Job: press a rubber idler onto a driven roller, so that the pair pulls thin copper strips into a track. Origin at the nip; x runs with the strip, y up.

- Pivot: shoulder screw, 6 mm diameter, shoulder 10 long, at x -17, y 14, in an upright stand.
- Idler: 20 mm diameter, on a stud with an M5 thread 7 long.
- Spring: 6 mm outside, pushes down at x 16 from a fixed lip at y 36. It gives 10 N when 18 long. Its wire is 0.8 thick. An M4 screw through the lip guides it; the screw's tip, at y 22, stops the arm's lift.
- Wanted in the nip: 15 to 25 N.
- The arm swings up to 6.5° and must not bind.
- The track's top lies at y 3; stay above it.
- Clean product passes below: no oil.
- 40 a year.

With pivot and spring given, the lever settles the force. The spring acts 33 mm from the pivot and the nip 17, so 10 N becomes 10 x 33 / 17 = 19 N, in the middle of the wanted range.

A plain bar is enough: 6061, milled from plate, 44 x 16 and 9.8 thick. That thickness leaves 0.2 of end play on the 10 mm shoulder, so the tightened screw does not clamp the arm. It also gives the idler's 7 mm thread its full length. Hard anodising gives the pivot hole a wearing surface that can run dry. A coat 0.05 thick also closes the hole by 0.05, so it is reamed to 6.05 first and measures 6 H7 when coated. The M5 thread is plugged meanwhile.

The idler's M5 hole sits at y 10, its radius above the nip. The bar's lower edge is at y 5, 2 mm above the track. Its upper edge is at 21, and a flat pocket, 8 mm wide and 3 deep, brings the spring's seat down to y 18. The pocket also keeps the spring from walking off as the arm swings. The full swing sets its width: at 6.5° the rim of a 7 mm pocket comes within 0.47 mm of the guide screw, and the 0.8 mm wire between them is pinched from about 4.7° on. A width of 8 mm leaves 0.97. The pocket then stops 1 mm short of the bar's end, so the bar's corners are rounded by only 0.5, which keeps the rim whole.

The model, in CadQuery:

```python
"""Pinch arm. Seen from the front, with the nip at the origin. It carries the idler between its pivot and its spring."""

import cadquery as cq

IDLER_D = 20
PINCH_ARM, PINCH_ARM_AT, PINCH_PIVOT, PIVOT_L = (44, 16, 9.8), (-1, 13), (-17, 14), 10  # from the nip
PINCH_SPRING_AT = (16, -PIVOT_L / 2)
PINCH_SPRING_Z = (18, 36)

(_, wide, thick), (_, y) = PINCH_ARM, PINCH_ARM_AT

arm = cq.Workplane("XY", origin=(*PINCH_ARM_AT, 0)).box(*PINCH_ARM).edges("|Z").fillet(0.5)  # clear of the spring seat's rim

# Pivot hole, 6 H7 after anodising
arm = arm.faces(">Z").workplane(origin=(0, 0, 0)).pushPoints([PINCH_PIVOT]).hole(6, thick)

# M5, tapped through
arm = arm.faces(">Z").workplane(origin=(0, 0, 0)).pushPoints([(0, IDLER_D / 2)]).hole(5, thick)

# Flat-bottomed spring seat in the upper edge, with room for the wire beside the guide screw at full swing
arm = (
    arm.copyWorkplane(cq.Workplane("XZ", origin=(PINCH_SPRING_AT[0], y + wide / 2, 0)))
    .circle(8 / 2)
    .cutBlind(y + wide / 2 - PINCH_SPRING_Z[0])
)

result = arm
```
